A combat robot has two driven wheels, and each needs a hub between its tyre and the gearmotor's shaft. That makes two hubs a year. Distances are from the shoulder on the shaft, outward.

- Shaft: 12 mm diameter, with a 15 mm shoulder and a 4 x 4 x 16 mm parallel key to DIN 6885.
- Tyre: polyurethane, 22 mm wide, with a hexagonal bore 24 mm across flats. Its middle must lie at 14 mm.
- A loose washer, 37 mm across and 3 mm thick, and then a circlip whose inner face is at 28.1 mm, hold everything on.
- Peak torque 5 N m, in both directions, with shocks.
- A worn tyre must slide off outward without the hub leaving the shaft.

Since the tyre's bore is a hexagon, the hub drives it by shape alone, with no screws or glue, and the tyre slides off once circlip and washer are gone. Hexagon, flange and bore are milled from 6061-T6 in one set-up, so they run true to each other. The keyway is broached afterwards.

The hub is 25 mm long: a flange of 36 mm diameter and 3 mm thickness, then 22 mm of hexagon for the tyre. Flange and washer support the tyre's two sides almost equally, and 0.1 mm is left before the circlip.

The keyway points at a corner of the hexagon, where the metal is thickest; at least 4.2 mm remains over it. At 5 N m the key pushes with 833 N. On 1.5 mm of height and 12 mm of straight length that is 46 MPa, which the aluminium holds easily. Small chamfers lead in the shaft and the tyre.

The part in build123d (millimetres):

```python
"""Wheel hub. Its hexagon drives the tyre, which lies between its flange and a washer."""

from build123d import *

LEAD_IN = 0.5
WHEEL_SHAFT = (12, 4, 2.5, 1.8)
SHAFT_D = WHEEL_SHAFT[0]
WHEEL_W = 22
WHEEL_HEX = 24
NAVE_FLANGE_D, NAVE_FLANGE_T = 36, 3
NAVE_L = NAVE_FLANGE_T + WHEEL_W
LOW = (Align.CENTER, Align.CENTER, Align.MIN)


def rims(part, diameter, *heights):
    """The round edges of that diameter at those heights."""
    return [e for e in part.edges().filter_by(GeomType.CIRCLE)
            if abs(2 * e.radius - diameter) < 1e-3 and any(abs(e.arc_center.Z - z) < 1e-3 for z in heights)]


def keyway(shaft):
    d, key, _, way = shaft
    with BuildSketch() as slot:
        Rectangle(d / 2 + way, key, align=(Align.MIN, Align.CENTER))
    return slot.sketch


with BuildPart() as hub:
    with BuildSketch():
        RegularPolygon(WHEEL_HEX / 2, 6, major_radius=False)
    extrude(amount=NAVE_L)
    chamfer(hub.edges().group_by(Axis.Z)[-1], LEAD_IN)
    Cylinder(NAVE_FLANGE_D / 2, NAVE_FLANGE_T, align=LOW)
    Hole(SHAFT_D / 2)
    chamfer(rims(hub, SHAFT_D, 0), LEAD_IN)
    extrude(keyway(WHEEL_SHAFT), amount=NAVE_L, mode=Mode.SUBTRACT)

result = hub.part
```
